A small aircraft's electronics bay is closed from below by a screwed cover. This part keeps rain out of the joint.

- Hull rim: 64 mm wide, 216.2 mm long, flat, 2.8 mm broad; outer corners of radius 2.5 in front and 10 at the tail.
- From 178.8 to 196.2 mm aft of the front edge, both sides of the rim are cut away for an aluminium hinge beam, 17 mm wide. Its underside lies level with the rim and takes the gasket there. A slit of 0.2 mm on each flank of the beam runs up through the hull's side; drains in the cover let out what gets in.
- From the middle of the front edge, screws stand at 4.5 mm aft and ±14 across, at 38 and 111 mm aft and ±27.5 across, and at 203 mm aft and ±27 across.
- At each screw the cover has a collar of 4.4 mm that meets the hull and fixes the joint's gap at 2 mm. The rear four collars are 0.8 mm longer fore and aft. Round each collar the cover has a boss of 6.8 mm, oblong where the collar is, and the hull a round one of 7 mm, both level with their rims.
- Hull and cover are printed plastic, with up to 92 mm between screws; they must not be bowed apart.
- The cover is opened for service.
- 150 a year.

The gap is fixed at 2 mm by the collars, so the free thickness decides the squeeze. I take 3 mm closed-cell EPDM foam of a soft grade, at most 20 kPa at a quarter squeeze: it is pressed by a third, enough to follow a printed rim and a small step at the hinge beam. At a third it pushes with about 30 kPa, which is 0.08 N/mm on the 2.8 mm band. Over the 92 mm between screws this bows the cover's edge (about 80 mm⁴, 1700 MPa) by 0.1 mm if the next spans hold its ends, and by less than 0.6 mm if they don't, so at least 0.4 mm of the 1 mm squeeze stays. A firm foam pushes several times as hard and could bow the joint open. Solid rubber squeezed that far would push much harder.

The gasket closes the slits beside the hinge beam only at their foot; what rain enters above must leave by the drains.

The band follows the rim at its full 2.8 mm. At each screw it widens to an eye of 8.4 mm with a 4.6 mm hole, which slips over the collar with 0.1 mm all round and leaves 1.9 mm of foam about it. Inboard of the rim the bosses press the inner 1.1 mm of that, and only 0.8 mm fore and aft at the rear four. The four rear eyes are oblong like their collars. The eyes also place the gasket while the cover goes on.

It is laser-cut in one piece from sheet, so there is no butt joint to leak, and 150 a year need no cutting die. The sheet must be free of neoprene, which some EPDM foams are blended with: it gives off hydrogen chloride under the laser.

CAD program (build123d, mm):

```python
"""Belly gasket, unsqueezed. +y points aft, and the middle of the hull's front edge is at (0, -100); z = 0 is the lower face."""

from build123d import *

HULL_X = 32
HULL_FRONT = -100
HULL_TAIL = 116.2
HULL_CORNERS = (2.5, 10)
RIM_W = 2.8
GASKET_T = 3
BELLY_SCREWS = [(14, -95.5), (27.5, -62), (27.5, 11), (27, 103)]
BELLY_SLOT = 0.8
CUT = Mode.SUBTRACT


def level(z):
    """Sketches in x, y; extrudes upward."""
    return Plane.XY.offset(z)


def outline(plane, points):
    """A polygon; a third number rounds that corner."""
    with BuildSketch() as sketch:
        Polygon(*[p[:2] for p in points], align=None)
        for x, y, radius in (p for p in points if len(p) == 3):
            fillet(sketch.vertices().sort_by_distance((x, y))[0], radius)
    return plane * sketch.sketch


def discs(plane, d, points=((0, 0),)):
    with BuildSketch() as sketch, Locations(*points):
        Circle(d / 2)
    return plane * sketch.sketch


def slot(plane, a, b, width):
    with BuildSketch() as sketch:
        SlotCenterPoint((Vector(a) + Vector(b)) / 2, b, width)
    return plane * sketch.sketch


def mirrored(half):
    """An outline from its +x half."""
    return [*half, *[(-p[0], *p[1:]) for p in reversed(half)]]


def pairs(*points):
    return [(s * x, y) for x, y in points for s in (1, -1)]


def hull_plan(z, inset=0):
    nose, tail = (max(r - inset, 0.8) for r in HULL_CORNERS)
    return outline(level(z), mirrored([(HULL_X - inset, HULL_FRONT + inset, nose), (HULL_X - inset, HULL_TAIL - inset, tail)]))


def belly_seats(z, d):
    """An outline at each screw of the cover: round at the front four, which place it, and oblong at the aft four."""
    oblong = [slot(level(z), (x, y - BELLY_SLOT / 2), (x, y + BELLY_SLOT / 2), d) for x, y in pairs(*BELLY_SCREWS[2:])]
    return discs(level(z), d, pairs(*BELLY_SCREWS[:2])) + oblong


def gasket_outline():
    with BuildSketch() as sketch:
        add(hull_plan(0) - hull_plan(0, RIM_W))
        add(belly_seats(0, 8.4))
        add(belly_seats(0, 4.6), mode=CUT)
    return sketch.sketch


with BuildPart() as part:
    extrude(gasket_outline(), GASKET_T)

result = part.part
```
